This is the first reduction behind the motor that spins a cleaning robot's floor roller. z is measured along the shafts from the motor plate's outer face.

An acetal motor pinion of 11 teeth, module 0.6, shift +0.3, lies 14.1 away, at z 2.0 to 5.8. On the other side an acetal idler of 32 teeth, shift −0.3, lies 13.8 away, at z 6.0 to 10.3. The gear turns on a fixed 2.0 pin. That pin is short and must not bend, so its supports, 4.2 in diameter, come inward as far as z 3.3 from one side and z 9.1 from the other. The housing's inner faces are at z 1.8 and 10.6, and 12 of radius is free, but only 11.6 toward the idler, whose 4.4 wide hub reaches down to z 3.45.

It runs at 2,400 rpm for two hours a day. When the roller jams, the idler's teeth push back with 26 N. Yearly need: 60,000.

The two distances fix the tooth counts: 36 for the wheel, since 0.6 × (11 + 36) / 2 = 14.1, and 14 for the pinion, since 0.6 × (14 + 32) / 2 = 13.8. Both neighbours are acetal, so I choose PA6; unlike plastics wear each other less, and PA6 bears jams well.

The pin's supports reach into the gear, so its hub is sunk by 1.35 at each end in 4.8 wide hollows. The hub left between them is 5.5 long and runs with 0.15 of end play at each side. The pin is free over only 5.8, although the gear is 8.2 long.

The hollow leaves 1.2 of wall under the pinion's roots. In a jam, with a form factor of 2.7, the root stress is 26 × 2.7 / (4.3 × 0.6) = 27 MPa.

The wheel is 3.6 wide. Its web is sunk by 0.5 on the plate's side, which gives the gate a place below the rim.

The model, in CadQuery:

```python
"""Roller first gear. Its hub is sunk at both ends, over the bosses that hold its pin."""

import math
import cadquery as cq

SIDES = (1, -1)  # bottom, top: the way into the gear
PIN_RUN = 2.12
SHIFT, BACKLASH = 0.3, 0.16  # in modules
ROOT_ROUND = 0.4  # the round between two teeth rises to the base circle, and at least so many modules
ROLLER_TRAIN = [(0.6, 11, 36), (0.6, 14, 32)]
ROLLER_LEVELS = [(2.1, 5.7), (6.0, 10.3)]
ROLLER_HUBS = (3.45, 8.95)
WEB_SINK = 0.5


def polar(r, degrees):
    return r * math.cos(math.radians(degrees)), r * math.sin(math.radians(degrees))


def teeth(module, count, shift, z):
    """Involute spur gear, 20 degrees, with fully rounded roots and a tooth on the x axis."""
    angle = math.radians(20)
    pitch, base = module * count / 2, module * count / 2 * math.cos(angle)
    tip, root = pitch + module * (1 + shift), pitch - module * (1.25 - shift)

    def involute(r):
        return math.tan(math.acos(base / r)) - math.acos(base / r)

    def half(r):
        return math.degrees(
            (math.pi / 2 + 2 * shift * math.tan(angle) - BACKLASH / 2) / count
            + involute(pitch)
            - involute(max(r, base))
        )

    def at(r, side, k):
        return polar(r, 360 * k / count + side * half(r))

    foot = max(base, root + ROOT_ROUND * module)
    middle = (2 * foot + tip) / 3
    profile = cq.Workplane("XY", origin=(0, 0, z)).moveTo(*at(foot, -1, 0))
    for k in range(count):
        profile = (
            profile.threePointArc(at(middle, -1, k), at(tip, -1, k))
            .lineTo(*at(tip, 1, k))
            .threePointArc(at(middle, 1, k), at(foot, 1, k))
            .threePointArc(polar(root, 360 * (k + 0.5) / count), at(foot, -1, k + 1))
        )
    return profile.close()


(module, _, wheel), (next_module, pinion, _) = ROLLER_TRAIN
(low, high), (_, next_high) = ROLLER_LEVELS

# The wheel of the first stage, with the pinion of the next on it
gear = teeth(module, wheel, -SHIFT, low).extrude(high - low)
gear = gear.union(teeth(next_module, pinion, SHIFT, high).extrude(next_high - high))

# The sunk web and the run of the pin
gear = gear.cut(
    cq.Workplane("XY", origin=(0, 0, low))
    .circle(module * (wheel / 2 - 4))
    .extrude(WEB_SINK, taper=5)
)
gear = gear.cut(cq.Workplane("XY").circle(PIN_RUN / 2).extrude(20))

# The hub, sunk at both ends
for face, hub, side in zip((low, next_high), ROLLER_HUBS, SIDES):
    sink = (
        cq.Workplane(cq.Plane(origin=(0, 0, face), xDir=(1, 0, 0), normal=(0, 0, side)))
        .circle(4.8 / 2)
        .extrude(abs(hub - face), taper=1)
    )
    gear = gear.cut(sink)

result = gear
```
